Two taper roller bearings hold the spindle of a welding table. This part, at the spindle's lower end, keeps the lower bearing's inner ring from sliding off and so fixes the bearings' preload.

- Screw: M16, into the spindle's end, with a 24 mm lock washer under its head.
- Shim pack: 17 mm inside and 24 mm outside, between the spindle's end and this part.
- Spacer: 50 mm inside and 65 mm outside. It passes the bearing's thrust to this part, and its lower face is level with the shims'.
- Thrust: with 250 kg tilted, 9.6 kN across the upper bearing makes its taper push with about 9.6 / (2 × 1.5) = 3.2 kN.
- The shims are chosen for 0 to 0.03 mm of preload, which must not be lost by bending.
- A fixed housing ends 1 mm above the spacer's lower face.
- 300 a year.

The screw holds this washer near its middle while the spacer pushes near its rim, so it works as a small dished plate. Stiffness matters more than strength, as the whole preload range is 0.03 mm.

It is 7 mm thick. The thrust acts about 18.4 mm outside the ring where the shims bear, and across the bore the stress is 3,200 × 18.4 / π / ((70 − 17.5) × 7² / 6) = 44 MPa, a small part of C45's yield. A 4 mm washer would also survive, but would bend (7 / 4)³ = 5.4 times as far.

The outside is 70 mm. With its 1 mm chamfer, the flat face still reaches past the 65 mm spacer and supports all of it. The 17.5 mm bore clears the M16 screw.

The upper face is flat, because shims and spacer end at the same level. The washer is turned from C45 bar and blackened.

The part in build123d (millimetres):

```python
"""End washer."""

from build123d import *

CLEAR = {3: 3.4, 4: 4.5, 5: 5.5, 6: 6.6, 8: 9, 10: 11, 12: 13.5, 16: 17.5}  # ISO 273 medium
END_WASHER_D = 70
END_WASHER_T = 7


def outline(plane, corners):
    """A sketch through corners (u, v) or (u, v, radius)."""
    points = [tuple(c[:2]) for c in corners]
    area = sum(a[0] * b[1] - a[1] * b[0] for a, b in zip(points, points[1:] + points[:1]))
    with BuildSketch(plane) as sketch:
        Polygon(*(points if area > 0 else points[::-1]), align=None)
        for u, v, radius in (c for c in corners if len(c) == 3):
            fillet(sketch.vertices().sort_by_distance((u, v, 0))[0], radius)
    return sketch.sketch


def turned(profile, mode=Mode.ADD):
    revolve(outline(Plane.XZ, profile), Axis.Z, mode=mode)


bore = CLEAR[16]
d = END_WASHER_D
length = END_WASHER_T
edge = 1

with BuildPart() as p:
    turned([(bore / 2, 0), (d / 2, 0), (d / 2, length), (bore / 2, length)])
    if edge:
        chamfer(p.edges().filter_by(GeomType.CIRCLE), edge)

result = p.part
```
